- Braces a lift carriage's two side plates against each other where side rollers push on them. Two a carriage, 240 a year.
- Datum: rear face of the carriage's front plate. The side plates' inner faces are 424 mm apart.
- The side rollers' line of force is 175 mm behind the datum, level with the bar's top face: up to 38 kN inward on one side.
- The rollers' mounts have screw heads inside the side plates, 8.5 mm across and 5 mm high. The nearest is centred 145 mm behind the datum.
- A cable pulley and chain sheaves pass up and down between the side plates. They come to 100 mm behind the datum, up to 142 mm from the middle.

The bar should reach back toward the rollers, but the pulley passes through the middle. So I make it 95 mm deep there, 5 mm clear of the pulley, and give it an ear at each end that runs back 133 mm along the side plate. This brings the support to within 42 mm of the rollers' line, where a straight bar would stop 80 mm short. The ears end nearly 8 mm before the screw heads.

Taken alone, the middle section sees 38 kN with an offset of about 127 mm: 128 MPa of bending and 16 of pressure in 25 mm S355. In truth the front plate shares it.

A 40 mm radius blends each ear into the middle, since a sharp inner corner would gather stress. The outline is laser cut in one pass, and the bar is welded to the front plate and both sides.

The part in build123d (millimetres):

```python
"""Cross bar.

The datum, the front plate's rear face, is at x = 155, and x falls toward the rollers.
y is 0 midway between the side plates, z is 0 on the bar's underside.
"""

from build123d import *

X, Y, Z = (1, 0, 0), (0, 1, 0), (0, 0, 1)
TAB_T = 12
SIDE_Y = (212, 232)
FACE_X = (155, 170)
CROSS_X = 60
CROSS_T = 25
CROSS_EAR = (22, 150)


def outline(*corners):
    """A sketch through corners (u, v) or (u, v, radius)."""
    with BuildSketch() as s:
        Polygon(*[c[:2] for c in corners], align=None)
        for c in corners:
            if len(c) > 2 and c[2]:
                fillet(s.vertices().sort_by_distance((c[0], c[1], 0))[0], c[2])
    return s.sketch


def across(*corners):
    """The corners, followed by their mirror images across v = 0."""
    return [*corners, *[(c[0], -c[1], *c[2:]) for c in corners[::-1] if c[1]]]


def pad(axis, sketch, start, end, mode=Mode.ADD):
    """Extrudes along X, Y or Z; the sketch's u and v are (y, z), (x, z) or (x, y)."""
    start, end = sorted((start, end))
    plane = {X: Plane.YZ.offset(start), Y: Plane.XZ.offset(-start), Z: Plane.XY.offset(start)}[axis]
    extrude(plane * sketch, end - start, dir=axis, mode=mode)


with BuildPart() as p:
    pad(Z, outline(*across((FACE_X[0], SIDE_Y[0]), (CROSS_EAR[0], SIDE_Y[0]), (CROSS_EAR[0], SIDE_Y[0] - TAB_T), (CROSS_X, CROSS_EAR[1], 40))), 0, CROSS_T)

result = p.part
```
